Behind the wearer's back in a powered hip exoskeleton, this part holds the electronics, the battery's dock and an aluminium cross-beam that alone carries the drive torque. With x right, y up and z backward from its front face at waist height, its neighbours are: the beam, 163 × 15 mm, from y −24.2 to 19.5 (−28.5 beyond x ±66), with 35 × 11 mm arms sliding out of both ends and M5 wing screws from below at x ±75, all at z 9; a 94 × 29 mm board, underside at z 7, with holes at x −49.5 and 23, y −54.3 and −32.3; three cables from board to beam at x −6.5, 0 and 6.5, z 10.7; a dock cover at z 16.6, whose 32 mm wide battery catch bends forward at the top edge and whose two tongues reach in to z 5 under the arms at x ±83, with 2.5 mm screws at (±30, 22.1), (±76, 22.1), (±60.4, −35.5) and (±60.4, −56.5), and a 2 mm foam gasket; and a removable pad in front. It carries a 0.55 kg battery, keeps the board dry to IP54, and is needed 500 times a year.

Posts, bosses and a sealed bay in one thin part call for injection moulding, here in glass-filled nylon PA6-GF30. The beam takes the torque, so a 2 mm plate with walls drafted by 0.75° is enough.

A bed 0.5 mm deep places the beam and leaves 1.5 mm of plate under it; flats on the four upper screw bosses stop it upward. The room's corners are rounded by 2.7 mm outside and 1 mm inside, which clears the beam's lower end corners, at x ±81.5 and y −28.5, by 0.55 mm. Rounded by 4 and 2.3 mm, they would clear them by only 0.01 mm, less than the tolerance of either part, and the beam might jam above its bed. The room round it is open at both ends for the arms and slotted below for the wing screws.

The board stands on four posts in its own walled bay. The bay's rim, about 2.4 mm wide, ends 1.35 mm below the cover, which squeezes the 2 mm gasket by a third. A slot 21 mm wide in the bay's upper wall takes a grommet for the three cables. The front stays flat for the pad, which also hides the sprue's mark.

The part in build123d (millimetres):

```python
"""Lumbar frame."""

import math
from functools import cache
from build123d import *

LEFT, RIGHT = -1, 1
SIDES = {LEFT: "left", RIGHT: "right"}
TUBE_H = 35
TUBE_T = 11
LOCK_X = 75
FRAME_WALL, DRAFT = 2, 0.75
SPINE_W = 81.5
SPINE_WALL = 1.75
SPINE_PLAY = 0.25
SPINE_TOP = 19.5
SPINE_FLOOR = -21.8
SPINE_BOTTOM = -24.2
SPINE_T = TUBE_T + 2 * (SPINE_PLAY + SPINE_WALL)
SPINE_BED, BED_PLAY = 1.5, 0.5                                  # the frame's plate is so thick under the spine, which has play at its ends and below
TUBE_Z = SPINE_BED + SPINE_T / 2
FRAME_DEPTH = 16.6
LOCK_SCREW = (5, 35)
FRAME_W = 84
PLATE_W = 91
FRAME_TOP = 25
FRAME_STEP = -31
BAY_W, BAY_TOP, FRAME_BOTTOM, BAY_WALL, EAR_W = 57.5, -25, -61, 2.6, 63.5       # the main board's sealed bay
GASKET_Z = FRAME_DEPTH - 1.35
COVER_SCREWS = [(s * x, y) for s in SIDES for x, y in ((30, 22.1), (76, 22.1), (60.4, -35.5), (60.4, -56.5))]
MAIN_AT = (-6, -43.3)
MAIN_Z = 7
MAIN_HOLES = [(x, y) for x in (-43.5, 29) for y in (-11, 11)]
WAY_Z = 10.7
WAY = (21, 4.6)
SLOT_R = 3.5
CATCH_W = 32


def sin(a):
    return math.sin(math.radians(a))


def cos(a):
    return math.cos(math.radians(a))


def level(z):
    return Plane.XY.offset(z)


def upward(edges):
    face = Face(Wire(edges))
    return face if face.normal_at().Z > 0 else -face


def outline(*corners):
    """A polygon of corners (x, y) or (x, y, radius)."""
    points, ends, edges = [Vector(*c[:2]) for c in corners], [], []
    for k, (corner, p) in enumerate(zip(corners, points)):
        r, a, b = (*corner, 0)[2], (points[k - 1] - p).normalized(), (points[(k + 1) % len(points)] - p).normalized()
        half = a.get_angle(b) / 2
        reach = r * cos(half) / sin(half)
        ends.append((p + a * reach, p + (a + b).normalized() * (r / sin(half) - r), p + b * reach, r))
    for this, after in zip(ends, ends[1:] + ends[:1]):
        if this[3]:
            edges.append(Edge.make_three_point_arc(*this[:3]))
        edges.append(Edge.make_line(this[2], after[0]))
    return upward(edges)


def oblong(x0, x1, y0, y1, r=0):
    return outline((x0, y0, r), (x1, y0, r), (x1, y1, r), (x0, y1, r))


def mirrored(*half):
    return outline(*half, *((-x, *rest) for x, *rest in half[::-1]))


MAIN_SCREWS = [(MAIN_AT[0] + x, MAIN_AT[1] + y) for x, y in MAIN_HOLES]


def bay_outline(inset=0.0):
    return oblong(inset - BAY_W, BAY_W - inset, FRAME_BOTTOM + inset, BAY_TOP - inset, max(4 - inset, 1))


def slot_outline(r, top, spread=0.0):
    """A slot with a round foot about the origin, open toward +y; spread widens it to either side."""
    foot, flare = spread + r + 0.01, spread + r + top * sin(2)
    return mirrored((flare, top), (foot, -r, r - 0.1))


SLOT_PLACE = Location((0, BAY_TOP - BAY_WALL / 2 - 0.1, WAY_Z), (90, 0, 0))
SLOT_SPREAD = WAY[0] / 2 - SLOT_R


@cache
def make_lumbar_frame():
    t, top, step, low = FRAME_WALL, FRAME_TOP, FRAME_STEP, FRAME_BOTTOM
    room = lambda inset: oblong(inset - FRAME_W, FRAME_W - inset, step + inset, top - inset, 2.7 - inset)      # tight corners, which clear the spine's lower ends
    with BuildPart() as frame:
        extrude(mirrored((EAR_W, low, 4), (EAR_W, step, 1), (PLATE_W, step, 4), (PLATE_W, top, 4)), t)
        # room of the spine, open for the waist arms, the thumb screws and the battery's catch
        extrude(level(t) * room(0), FRAME_DEPTH - t, taper=DRAFT)
        extrude(level(FRAME_DEPTH) * room(t - 0.3), t - FRAME_DEPTH, taper=DRAFT, mode=Mode.SUBTRACT)
        with BuildSketch(level(t + 0.8)), Locations((FRAME_W, 0), (-FRAME_W, 0)):
            add(oblong(-1.5 * t, 1.5 * t, SPINE_FLOOR, TUBE_H / 2 + 0.5))
        extrude(amount=FRAME_DEPTH - t, taper=-DRAFT, mode=Mode.SUBTRACT)
        for side in SIDES:
            extrude(Location((side * LOCK_X, step, TUBE_Z), (90, 0, 0)) * slot_outline(LOCK_SCREW[0] / 2 + 0.4, TUBE_Z), 1.5 * t, both=True, mode=Mode.SUBTRACT)
        with Locations((0, top, FRAME_DEPTH)):
            Box(CATCH_W + 2, 3 * t, 1.4, mode=Mode.SUBTRACT)
        # bay of the main board; its rim carries the gasket
        extrude(level(GASKET_Z) * oblong(-BAY_W, BAY_W, low, BAY_TOP), t, mode=Mode.SUBTRACT)
        extrude(level(t) * bay_outline(), GASKET_Z - t, taper=DRAFT)
        extrude(level(GASKET_Z) * bay_outline(BAY_WALL), t - GASKET_Z, taper=DRAFT, mode=Mode.SUBTRACT)
        extrude(SLOT_PLACE * slot_outline(SLOT_R, GASKET_Z - WAY_Z + 1, SLOT_SPREAD), BAY_WALL, both=True, mode=Mode.SUBTRACT)
        with BuildSketch(level(t)), Locations(*((math.copysign(BAY_W, x), y) for x, y in COVER_SCREWS if y < step)):    # webs to the lower bosses
            Rectangle(2.4, 1.6)
        extrude(amount=GASKET_Z - t - 0.5, taper=DRAFT)
        for places, height, boss, hole in ((COVER_SCREWS, FRAME_DEPTH, 5.6, 2.1), (MAIN_SCREWS, MAIN_Z, 4.4, 1.8)):
            with BuildSketch(level(t)), Locations(*places):
                Circle(boss / 2)
            extrude(amount=height - t, taper=DRAFT)
            with BuildSketch(level(height)), Locations(*places):
                Circle(hole / 2)
            extrude(amount=1.3 - height, taper=0.5, mode=Mode.SUBTRACT)
        with BuildSketch(level(SPINE_BED)):     # bed of the spine, which lies against flats of the four upper bosses
            add(oblong(-SPINE_W - BED_PLAY, SPINE_W + BED_PLAY, SPINE_BOTTOM - BED_PLAY, SPINE_TOP))
        extrude(amount=FRAME_DEPTH, taper=-0.5, mode=Mode.SUBTRACT)
    return frame.part


result = make_lumbar_frame()
```
